One link makes the thumb of a prosthetic hand follow its fingers. It joins a crank on the finger shaft to a horn on the thumb.

- Datum: the crank's pin, with x toward the thumb's pin, 50.8 mm away.
- Both pins are 4 mm and turn in wrapped bushes, 5.5 mm outside and 3 mm long.
- Between pin head and crank there are 3.4 mm of room.
- The index finger's hub, 6.5 mm in radius, lies in the link's own plane. Its centre is the finger pivot, 11 mm from the crank's pin. With the hand shut, that centre is at x = 9.0 and 6.3 mm to one side of the line between the pins.
- Pull in a grip: up to 360 N.
- The same piece serves left and right hands, 400 a year.

A straight link would run into the index finger's hub: its centre is only 6.3 mm from the line of pull, and the hub alone takes 6.5. So the link has a knee near the crank, 5.5 mm out on the other side, which leaves about 0.4 mm of air with the hand shut.

The knee turns pull into bending. The bar is 8 mm wide and 3 mm thick, so 360 N gives 360 × 5.5 / 32 = 62 MPa in bending and 15 MPa in tension, 77 MPa together. Aluminium 7075-T6 carries that with a large reserve.

Three millimetres also match the bushes and leave 0.2 mm of play on each side. The eyes are 8 mm across, with 1.25 mm of metal round each bush.

The link is a flat profile, cut by laser and anodised; its eyes are reamed in a jig to fix the 50.8 mm. Turned over, it fits the other hand.

The part in CadQuery (millimetres):

```python
"""Link."""

import math
import cadquery as cq

SMALL_BUSH = (4, 5.5, 3)
FINGER_AXIS, THUMB_AXIS = (-21, 94.5), (26, 72)
CRANK_R, CRANK_ANGLE = 11, -143
THUMB_CRANK_R, THUMB_CRANK_ANGLE, EYE_R = 14.7, 110, 4
LINK_T = 3
LINK_KNEE = (5, -5.5)


def polar(r, angle, centre=(0, 0)):
    return centre[0] + r * math.cos(math.radians(angle)), centre[1] + r * math.sin(math.radians(angle))


def bearing(a, b):
    return math.degrees(math.atan2(b[1] - a[1], b[0] - a[0]))


def crank_pin(opened):
    return polar(CRANK_R, CRANK_ANGLE + opened, FINGER_AXIS)


LINK_L = round(math.dist(crank_pin(0), polar(THUMB_CRANK_R, THUMB_CRANK_ANGLE, THUMB_AXIS)), 1)


def arm(eye):
    return (
        cq.Workplane("XY")
        .transformed(
            offset=((eye[0] + LINK_KNEE[0]) / 2, (eye[1] + LINK_KNEE[1]) / 2, 0),
            rotate=(0, 0, bearing(eye, LINK_KNEE)),
        )
        .slot2D(math.dist(eye, LINK_KNEE) + 2 * EYE_R, 2 * EYE_R)
        .extrude(LINK_T / 2, both=True)
    )


link = (
    arm((0, 0))
    .union(arm((LINK_L, 0)))
    .edges("|Z")
    .edges(cq.selectors.NearestToPointSelector((LINK_KNEE[0] + 1, LINK_KNEE[1] + EYE_R, 0)))
    .fillet(5)
)
link = (
    link.faces(">Z")
    .workplane(origin=(0, 0, 0))
    .pushPoints([(0, 0), (LINK_L, 0)])
    .hole(SMALL_BUSH[1])
)

result = link
```
